A small servo needs a cover that closes its gear room, holds the upper ends of its axes and mounts it in a model, 200,000 times a year. From the seam upward and from the middle of the 40.5 × 20 mm case, a 6 × 10 × 2.5 mm bearing sits at x 9.7 with its lower face at 10.1; 1.5 mm gear pins at −1.7 and −10.7 end at 10.9, with gears up to 9.2 (8.45 within 5 mm of the first pin); 2 mm tapping screws come up 5 mm at ±17.9, ±7.65; and the output's lug, 2.4 mm wide, 7.3 mm in radius and 6.4 to 8.8 high, must stop 95° either side of +x under 60 N. The mounting face lies at 2.7, over a 41 × 20.5 mm opening with 4.4 mm grommet holes on 48.8 × 10 mm, the horn's hub turns at 14.6, and the rod pulls 50 N in any direction at 20.1. Lips on the case below, 38.1 × 17.6 mm over all, reach 0.6 mm up inside the cover's walls, and a label of 10.4 × 15.6 × 0.2 mm goes on the roof.

The rod's pull acts 17.4 mm above the mounting face. Sideways that is 870 N mm, taken by screws 10 mm apart, so about 44 N on each. With 4.1 mm from hole to wall, half a tab of 9 × 2.4 mm sees about 21 MPa, which glass-filled PBT carries easily. I core the tabs from below to keep their sections even.

The bearing gets a full round seat, 0.02 mm tight, inside a conical boss that leaves about 1.2 mm of wall round it. Each pin has its own socket, 0.01 mm tight, with 0.15 mm of end room so that closing the case doesn't press the pin against the roof.

Two posts hang from the roof for the lug, each tied to the side wall by a web. The lug pushes across the web, not along it, so the post itself carries the 60 N into the roof. The push acts about 2.6 mm below the roof, and on the post's 2.4 × 2.2 mm that makes about 80 MPa, against some 130 MPa that glass-filled PBT stands. The web only steadies the post.

It is injection moulded, parted at the seam with a step under the tabs. Raised pads on the roof give height over the pins.

The part in build123d (millimetres):

```python
"""Top cover. Heights count from the underside of the servo's whole case, 24.3 mm below the seam."""

from math import radians, tan
from build123d import *

CASE_L, CASE_W, CASE_H, CASE_R = 40.5, 20, 36.1, 0.9
UPPER_SEAM = 24.3
DRAFT = 0.5
STEEP_DRAFT = 2
WALL = 1.1
ROOM_L, ROOM_W = CASE_L - 2 * WALL, CASE_W - 2 * WALL
LEAD_IN, ROOT_R = 0.3, 0.4  # mouths of holes, and inside corners
PIN_FIT = 0.01
BEARING_FIT = 0.02
SCREW_X, SCREW_Y = 17.9, 7.65
SCREW_PLACES = [(i * SCREW_X, j * SCREW_Y) for i in (-1, 1) for j in (-1, 1)]
COLUMN_R = 1.95  # corner columns round the screws
LEDGE_Z, LEDGE_R = 35.6, 0.6
NOSE_Z, SLOPE_X, SLOPE_R = 32.8, -3.8, 20
BEVEL_X, BEVEL_Z, BEVEL_R = 17.7, 33.1, 1
PAD_W, PAD_R, PAD_EDGE_R, PAD_ROOT_Z = 17.3, 0.6, 0.2, 32.8
LABEL_PAD_X, LABEL_PAD_ROOT_X = (-14.2, -2.1), -17
BOSS_PAD_X, BOSS_PAD_ROOT_X = (-0.7, 18.3), 19.9
LOBE_R, LOBE_GROOVE, LOBE_BLEND = 2.3, 1, 0.5
LABEL_X = -8.2
LABEL_L = 10.4
LABEL_W = 15.6
LABEL_R = 0.4
LABEL_PLAY, LABEL_DEPTH = 0.15, 0.25
BOSS_ROOT_D, BOSS_NECK_D, BOSS_NECK_Z, BOSS_RING_D, BOSS_Z, BOSS_HOLE_D = 14, 10.9, 37.7, 10, 38.2, 6.6
TAB_SPAN, TAB_W, TAB_Z, TAB_T, TAB_R = 55, 18, 27, 2.4, 0.8
TAB_HOLE_D, TAB_HOLE_X, TAB_HOLE_Y, TAB_BLEND = 4.4, 48.8, 10, 0.6
RIB_T, RIB_ROOT_H, RIB_KNEE, RIB_TOE_X = 1.3, 1.6, (23.3, 0.9), 24.1
ROOF_Z, PILOT_TOPS = 34.7, (31.9, 33.7)  # the screws' pilot holes at the nose and at the output end
VAULT_W, VAULT_R = (15.5, 15.3), 2.5  # the hollow under the pads, at its foot and at the roof
TAB_RIM, TAB_POCKET = 0.9, 1.1  # the tabs are cored from below
STAGE_1 = 0.3, 9, 51, 0.4, 0.3
STAGE_4 = 0.4, 16, 41, 0.2, 0.07  # module, pinion teeth, wheel teeth, profile shift, backlash in modules; here they only set the distances between the axes
OUTPUT_X = 9.7
CENTRE_X = OUTPUT_X - STAGE_4[0] * (STAGE_4[1] + STAGE_4[2]) / 2
MOTOR_X = CENTRE_X - STAGE_1[0] * (STAGE_1[1] + STAGE_1[2]) / 2
PIN_D = 1.5
PIN_TOP = 35.2
PIN_END_PLAY = 0.15
PIN_SEAT = PIN_D - PIN_FIT
SOCKET_D, THRUST_D, END_PLAY = 3.6, 2.8, 0.05  # the pins' bosses, their thrust faces, and the play at each
FIRST_FACE, SECOND_FACE, THIRD_FACE, OUTPUT_FACE, WHEEL_GAP = 1, 1.8, 2.4, 4, 0.4  # the wheels, and the air between them
FIRST_Z = 23.1
THIRD_WEB = 1.3
THIRD_HUB = 0.35
SECOND_Z = FIRST_Z + FIRST_FACE + WHEEL_GAP
THIRD_Z = OUTPUT_Z = SECOND_Z + SECOND_FACE + WHEEL_GAP
HAT_H = OUTPUT_Z + OUTPUT_FACE - SECOND_Z
THIRD_PINION_FACE = OUTPUT_FACE + WHEEL_GAP
SECOND_H, THIRD_H = HAT_H + WHEEL_GAP + THIRD_FACE, THIRD_PINION_FACE + THIRD_WEB + THIRD_HUB
CENTRE_SOCKET_Z, SECOND_SOCKET_Z = THIRD_Z + THIRD_H + 3 * END_PLAY, SECOND_Z + SECOND_H + 2 * END_PLAY  # mouths of the top cover's sockets
LUG_W = 2.4
TRAVEL = 95
STOP_L, STOP_T, STOP_WEB, STOP_Z, STOP_R = 2.4, 2.2, 1.2, 31.1, 5.3  # stop posts in the top cover, each tied to the wall
BEARING_D = 10
BEARING_W = 2.5
BEARING_Z = 34.4
SEAT_D = 12.2
SEAT_RELIEF_D = 8.8
CASE_SCREW = (2, 28, 3.4, 1.2, 2)
PILOT_SHARE = 0.85
SCREW_LEAD_IN = 0.5
BASE = (Align.CENTER, Align.CENTER, Align.MIN)


def lean(height, angle=DRAFT):
    """What a drafted wall gives way over a height."""
    return height * tan(radians(angle))


def level(z, x=0):
    """The horizontal plane at height z, with its origin at x."""
    return Plane((x, 0, z), x_dir=(1, 0, 0))


def side_view(*points, x=0):
    """An outline in the long centre plane, from (x, z) or (radius, z) points."""
    with BuildSketch(Plane.XZ.shift_origin((x, 0, 0))) as outline:
        Polygon(*points, align=None)
    return outline.sketch


def turned(*points, x=0, mode=Mode.ADD):
    """Revolves (radius, z) points about the upright axis at x."""
    return revolve(side_view(*points, x=x), Axis((x, 0, 0), (0, 0, 1)), mode=mode)


def bore(d, mouth, end, x=0, y=0, lead_in=LEAD_IN, draft=0):
    """Cuts a round hole from the height mouth to the height end, with a lead-in."""
    way, r = 1 if end > mouth else -1, d / 2
    section = side_view((0, mouth), (r + lead_in / 2, mouth), (r, mouth + way * lead_in), (r - lean(abs(end - mouth), draft), end), (0, end), x=x)
    revolve(section.moved(Location((0, y, 0))), Axis((x, y, 0), (0, 0, 1)), mode=Mode.SUBTRACT)


def notched(length, width, corner_r, notch_r, z):
    """A rectangle whose corners give way to the four case screws."""
    with BuildSketch(level(z)) as outline:
        Rectangle(length, width)
        reach = CASE_W / 2
        with Locations(*((x + (reach - notch_r) * x / SCREW_X, y + (reach - notch_r) * y / SCREW_Y) for x, y in SCREW_PLACES)):
            RectangleRounded(2 * reach, 2 * reach, notch_r, mode=Mode.SUBTRACT)
        if corner_r:
            fillet([v for v in outline.vertices() if abs(v.X) > length / 2 - 0.01 or abs(v.Y) > width / 2 - 0.01], corner_r)
    return outline.sketch


def pad(top_x, root_x):
    """A raised pad of the top cover, between two x at its top and two at its root."""
    with BuildPart() as raised:
        flare = 2 * lean(CASE_H - PAD_ROOT_Z, STEEP_DRAFT)
        for (x0, x1), z, width in ((root_x, PAD_ROOT_Z, PAD_W + flare), (top_x, CASE_H, PAD_W)):
            with BuildSketch(level(z, (x0 + x1) / 2)):
                RectangleRounded(x1 - x0, width, PAD_R)
        loft(ruled=True)
    return raised.part


def lobe_corners(raised):
    """The two upright edges where the lobe, or its groove, meets a pad's straight side."""
    upright = raised.edges().filter_by(lambda e: abs((e @ 0).Z - (e @ 1).Z) > 1 and 1 < abs(e.center().Y) < PAD_W / 4)
    return upright.sort_by_distance((CENTRE_X, 0, CASE_H))[:2]


end, tab_top, run = CASE_L / 2, TAB_Z + TAB_T, lean(CASE_H - PAD_ROOT_Z, STEEP_DRAFT)
with BuildPart() as label_pad:
    add(pad(LABEL_PAD_X, (LABEL_PAD_ROOT_X, LABEL_PAD_X[1] + run)))
    turned((0, PAD_ROOT_Z), (LOBE_R + run, PAD_ROOT_Z), (LOBE_R, CASE_H), (0, CASE_H), x=CENTRE_X)
    fillet(lobe_corners(label_pad), LOBE_BLEND)
    fillet(label_pad.edges().group_by(Axis.Z)[-1], PAD_EDGE_R)
with BuildPart() as boss_pad:
    add(pad(BOSS_PAD_X, (BOSS_PAD_X[0] - run, BOSS_PAD_ROOT_X)))
    notch_r = LOBE_R + LOBE_GROOVE
    turned((0, PAD_ROOT_Z), (notch_r - run, PAD_ROOT_Z), (notch_r, CASE_H), (0, CASE_H), x=CENTRE_X, mode=Mode.SUBTRACT)
    fillet(lobe_corners(boss_pad), LOBE_BLEND)
    fillet(boss_pad.edges().group_by(Axis.Z)[-1], PAD_EDGE_R)
with BuildPart() as room:
    extrude(notched(ROOM_L, ROOM_W, ROOT_R, COLUMN_R, UPPER_SEAM), ROOF_Z - UPPER_SEAM, taper=DRAFT)
    under_ledge = ((-end, NOSE_Z - WALL), (SLOPE_X, LEDGE_Z - WALL), (BEVEL_X - WALL / 2, LEDGE_Z - WALL), (end, BEVEL_Z - 1.5 * WALL))
    extrude(side_view((end, UPPER_SEAM), (-end, UPPER_SEAM), *under_ledge), CASE_W, both=True, mode=Mode.INTERSECT)
    for x0, z, width in ((LABEL_PAD_ROOT_X + WALL / 2, PAD_ROOT_Z - WALL, VAULT_W[0]), (LABEL_PAD_X[0] + WALL / 2, ROOF_Z, VAULT_W[1])):
        x1 = OUTPUT_X + (ROOF_Z - z) / 10
        with BuildSketch(level(z, (x0 + x1) / 2)):
            RectangleRounded(x1 - x0, width, VAULT_R)
    loft(ruled=True)
with BuildPart() as cover:
    # Shell, with its sloping nose and bevelled end
    with BuildSketch(level(UPPER_SEAM)):
        RectangleRounded(CASE_L, CASE_W, CASE_R)
    extrude(amount=CASE_H - UPPER_SEAM, taper=2 * DRAFT)
    with BuildSketch(Plane.XZ) as side:
        Polygon((-end, 0), (end, 0), (end, BEVEL_Z), (BEVEL_X, LEDGE_Z), (SLOPE_X, LEDGE_Z), (-end, NOSE_Z), align=None)
        knee, bevel = side.vertices().group_by(Axis.Y)[-1].sort_by(Axis.X)
        fillet(knee, SLOPE_R)
        fillet(side.vertices().sort_by_distance(bevel)[0], BEVEL_R)
    extrude(amount=CASE_W, both=True, mode=Mode.INTERSECT)
    crown = [e for f in cover.faces() if f.normal_at().Z > 0.5 for e in f.edges()]
    fillet([e for e in crown if crown.count(e) == 1], LEDGE_R)
    # Pads, label recess and output boss
    add([label_pad.part, boss_pad.part])
    with BuildSketch(level(CASE_H, LABEL_X)):
        RectangleRounded(LABEL_L + 2 * LABEL_PLAY, LABEL_W + 2 * LABEL_PLAY, LABEL_R)
    extrude(amount=-LABEL_DEPTH, mode=Mode.SUBTRACT)
    turned((0, CASE_H), (BOSS_ROOT_D / 2, CASE_H), (BOSS_NECK_D / 2, BOSS_NECK_Z), (BOSS_RING_D / 2, BOSS_NECK_Z),
           (BOSS_RING_D / 2 - 0.1, BOSS_Z), (0, BOSS_Z), x=OUTPUT_X)
    fillet([cover.edges().filter_by_position(Axis.Z, z, z).sort_by(SortBy.LENGTH)[-1] for z in (BOSS_NECK_Z, BOSS_Z)], PAD_EDGE_R)
    # Mounting tabs with their ribs; under a tab the wall is drafted the other way
    with BuildSketch(level(TAB_Z)):
        RectangleRounded(TAB_SPAN, TAB_W, TAB_R)
    extrude(amount=TAB_T, taper=2 * DRAFT)
    fillet(cover.edges().filter_by_position(Axis.Z, tab_top, tab_top).filter_by(lambda e: abs(e.center().X) > end + 1), PAD_EDGE_R)
    root = end - lean(tab_top + TAB_BLEND - UPPER_SEAM, 2 * DRAFT)
    with BuildSketch(Plane.XZ), Locations((0, tab_top)):  # a tab blends into the wall
        Rectangle(2 * (root + TAB_BLEND), TAB_BLEND, align=(Align.CENTER, Align.MIN))
        with Locations((0, TAB_BLEND)), GridLocations(2 * (root + TAB_BLEND), 0, 2, 1):
            Circle(TAB_BLEND, mode=Mode.SUBTRACT)
    extrude(amount=TAB_W / 2 - 1.5 * PAD_EDGE_R, both=True)
    under_tab = end + lean(TAB_Z - UPPER_SEAM, STEEP_DRAFT)
    extrude(side_view((-end, UPPER_SEAM), (end, UPPER_SEAM), (under_tab, TAB_Z), (-under_tab, TAB_Z)), TAB_W / 2, both=True)
    rib = ((RIB_TOE_X, tab_top), (RIB_KNEE[0], tab_top + RIB_KNEE[1]), (end - 0.3, tab_top + RIB_ROOT_H))
    extrude(side_view(*rib, *((-x, z) for x, z in rib[::-1])), RIB_T / 2, both=True)
    with Locations(level(TAB_Z)), GridLocations(TAB_HOLE_X, TAB_HOLE_Y, 2, 2):
        Cone(TAB_HOLE_D / 2 - lean(TAB_T, 2 * DRAFT), TAB_HOLE_D / 2, TAB_T, align=BASE, mode=Mode.SUBTRACT)
    with BuildSketch(level(TAB_Z)), GridLocations((TAB_SPAN + CASE_L) / 2, 0, 2, 1):  # pockets
        RectangleRounded((TAB_SPAN - CASE_L) / 2 - 2 * TAB_RIM, TAB_HOLE_Y - TAB_HOLE_D - 2 * TAB_RIM, TAB_R)
    extrude(amount=TAB_POCKET, taper=STEEP_DRAFT, mode=Mode.SUBTRACT)
    # Gear room, bearing seat, stop posts and pin sockets
    add(room.part, mode=Mode.SUBTRACT)
    turned((0, BEARING_Z), (SEAT_D / 2, BEARING_Z), (SEAT_D / 2 + 0.1, LEDGE_Z), (0, LEDGE_Z), x=OUTPUT_X)
    with BuildSketch(level(STOP_Z, OUTPUT_X)):
        for way in (-1, 1):
            with Locations(Rot(0, 0, way * TRAVEL) * Pos(STOP_R, way * (LUG_W + STOP_T) / 2)):
                Rectangle(STOP_L, STOP_T, align=(Align.MIN, Align.CENTER))
                Rectangle(CASE_W / 2 - STOP_R - WALL / 2, STOP_WEB, align=(Align.MIN, Align.CENTER))
    extrude(amount=ROOF_Z + 0.2 - STOP_Z, taper=-DRAFT)
    bearing_top = BEARING_Z + BEARING_W
    bore(BEARING_D - BEARING_FIT, BEARING_Z, bearing_top, OUTPUT_X)
    turned((0, bearing_top), (SEAT_RELIEF_D / 2, bearing_top), (SEAT_RELIEF_D / 2 - 0.3, bearing_top + 0.3),
           (BOSS_HOLE_D / 2 + 0.05, bearing_top + 0.3), (BOSS_HOLE_D / 2, BOSS_Z), (0, BOSS_Z), x=OUTPUT_X, mode=Mode.SUBTRACT)
    for x, mouth, d in ((CENTRE_X, CENTRE_SOCKET_Z, SOCKET_D), (MOTOR_X, SECOND_SOCKET_Z, THRUST_D)):
        turned((0, mouth), (d / 2, mouth), (d / 2 + ROOT_R, ROOF_Z), (0, ROOF_Z), x=x)
        bore(PIN_SEAT, mouth, PIN_TOP + PIN_END_PLAY, x)
    for x, y in SCREW_PLACES:
        bore(PILOT_SHARE * CASE_SCREW[0], UPPER_SEAM, PILOT_TOPS[x > 0], x, y, SCREW_LEAD_IN, DRAFT)

result = cover.part
```
